- Joins a kettle's plastic handle to its thin steel jug; one at each end of the handle, 400,000 a year in all.
- Datum: the fixing point on the shell's outer face, and the normal there.
- Shell: 0.6 mm stainless 304, radius about 48 mm at the upper point and 82 mm at the lower. It holds water, so it can't be pierced.
- Handle: grips with a slot 2 mm thick and 10.8 mm wide, leaning 19° from the normal toward the other fixing. A 3 mm screw crosses it 23.3 mm out and 4.2 mm toward that side, parallel to the shell's horizontal tangent.
- A decorative sleeve with a 12.3 mm bore slides over afterwards.
- Load: 26 N in any direction at the screw.
- Steam and hot metal.

A part welded to unpierced 304 sheet is best made of 304. Both ends ask for the same geometry, so one piece serves them, made from 5 mm rod on a wire former with little waste.

An 11 mm head, 1.2 mm thick, spreads the load on the sheet and still passes the sleeve. The rod then bends by 19° and is flattened to 9.8 × 2 mm, the same area as the round rod. A 3.3 mm hole takes the screw.

With 26 N at 23.3 mm the bending moment is 606 N·mm. Over the rod's section modulus of 12.3 mm³ this is 49 MPa, low for 304. The weak spot is the weld: the head is flat and the upper shell curves up to 0.44 mm away from it, so the sheet must be pressed against the head while it is welded.

CAD program (FreeCAD, mm):

```python
"""Handle bracket. A headed rod that is welded to the shell; the handle's halves clamp its flattened eye."""

import FreeCAD as App
import Part
from FreeCAD import Vector

CLEAR = 3.3
ROD_D, ROD_HEAD, ROD_LEG, ROD_LEAN, ROD_BEND, ROD_FLAT, EYE_END = 5, (11, 1.2), 10, 19, 7.5, 10, 4.5  # the brackets in the decorative sleeves
TONGUE_T, TONGUE_W, ROD_TAPER = 0.4 * ROD_D, 1.96 * ROD_D, 1.2 * ROD_D  # their flattened ends
TONGUE = App.Placement(
    Vector(ROD_BEND, 0, ROD_LEG), App.Rotation(Vector(0, 1, 0), ROD_LEAN)
) * App.Placement(Vector(-ROD_BEND, 0, ROD_TAPER), App.Rotation())  # where a bracket's flat begins

leg = Part.makeCylinder(ROD_D / 2, ROD_LEG)
bend = Part.Face(Part.Wire([Part.makeCircle(ROD_D / 2, Vector(0, 0, ROD_LEG))])).revolve(
    Vector(ROD_BEND, 0, ROD_LEG), Vector(0, 1, 0), ROD_LEAN
)
head = Part.makeCylinder(ROD_HEAD[0] / 2, ROD_HEAD[1])

round_end = Part.Wire([Part.makeCircle(ROD_D / 2)])
round_end.Placement = TONGUE * App.Placement(Vector(0, 0, -ROD_TAPER), App.Rotation())
x, y = TONGUE_W / 2, TONGUE_T / 2
flat_end = Part.makePolygon(
    [Vector(-x, -y, 0), Vector(x, -y, 0), Vector(x, y, 0), Vector(-x, y, 0), Vector(-x, -y, 0)]
)
flat_end.Placement = TONGUE
taper = Part.makeLoft([round_end, flat_end], True)

flat = Part.makeBox(TONGUE_W, TONGUE_T, ROD_FLAT, Vector(-x, -y, 0))
eye = Part.makeCylinder(
    CLEAR / 2, ROD_D, Vector(0, -ROD_D / 2, ROD_FLAT - EYE_END), Vector(0, 1, 0)
)
flat = flat.cut(eye)
flat.Placement = TONGUE

result = leg.fuse(bend).fuse(head).fuse(taper).fuse(flat).removeSplitter()
Part.show(result)
```
